This cross member holds down the rear edge of a pile lift in a welded steel machine frame.

- It joins two base rails, each 60 mm high and 30 mm wide, whose inner faces are 810 mm apart.
- The lift's 12 mm base plate lies on it, with its underside level with the tops of the base rails.
- Three M6 screws come down through the plate, on the member's centre line, at mid-length and 125 mm to each side.
- The pile hangs out in front of the lift, so the screws together pull up with as much as 2 kN.
- The screws go in from above after the frame is painted. Nobody can reach underneath.
- It may not hang below the base rails.
- Dry indoor use; 120 a year.

The member is a beam 810 mm long that is pulled upwards near its middle. I use 60 x 30 x 2.5 mm S235 tube, standing on its narrow side. It matches the base rails' height, so both ends weld flush, and it is sawn square to 810 mm.

With 2 kN shared by three screws and the ends taken as free to turn, the middle sees 322 N m. Less the screw hole, the section modulus is about 5300 mm³, so the stress is near 60 MPa against a yield of 235 MPa.

A 2.5 mm wall is too thin for a good M6 thread, and a loose nut cannot be held inside. Three 9 mm holes in the top therefore take blind rivet nuts after painting. Each has a small lead-in, so that the nut's head lies flush and the base plate sits flat.

The part in CadQuery (millimetres):

```python
"""Lift rail."""

import cadquery as cq

RIVET_NUT = {4: (6, 10.5, 4.5), 5: (7, 12.5, 5.5), 6: (9, 14.5, 6.5)}  # hole, length, length of thread
DEPTH = 870
WIDE = 60
SLIM = 30
WALL = 2.5
TUBE_R = 3
SPAN = DEPTH - 2 * SLIM
LIFT_BOLTS = (-125, 0, 125)


def tube(x, y, z, wall=WALL, r=TUBE_R):
    """A hollow section about the origin, along X."""
    bore = cq.Workplane("XY").box(x, y - 2 * wall, z - 2 * wall).edges("|X").fillet(r - wall)
    return cq.Workplane("XY").box(x, y, z).edges("|X").fillet(r).cut(bore)


def seat(body, d, depth, mouths):
    """Bores in the top face, each with a lead-in of 0.5."""
    return body.faces(">Z").workplane().pushPoints(mouths).cskHole(d, d + 1, 90, depth=depth)


result = seat(tube(SPAN, SLIM, WIDE), RIVET_NUT[6][0], WIDE / 2, [(x, 0) for x in LIFT_BOLTS])
```
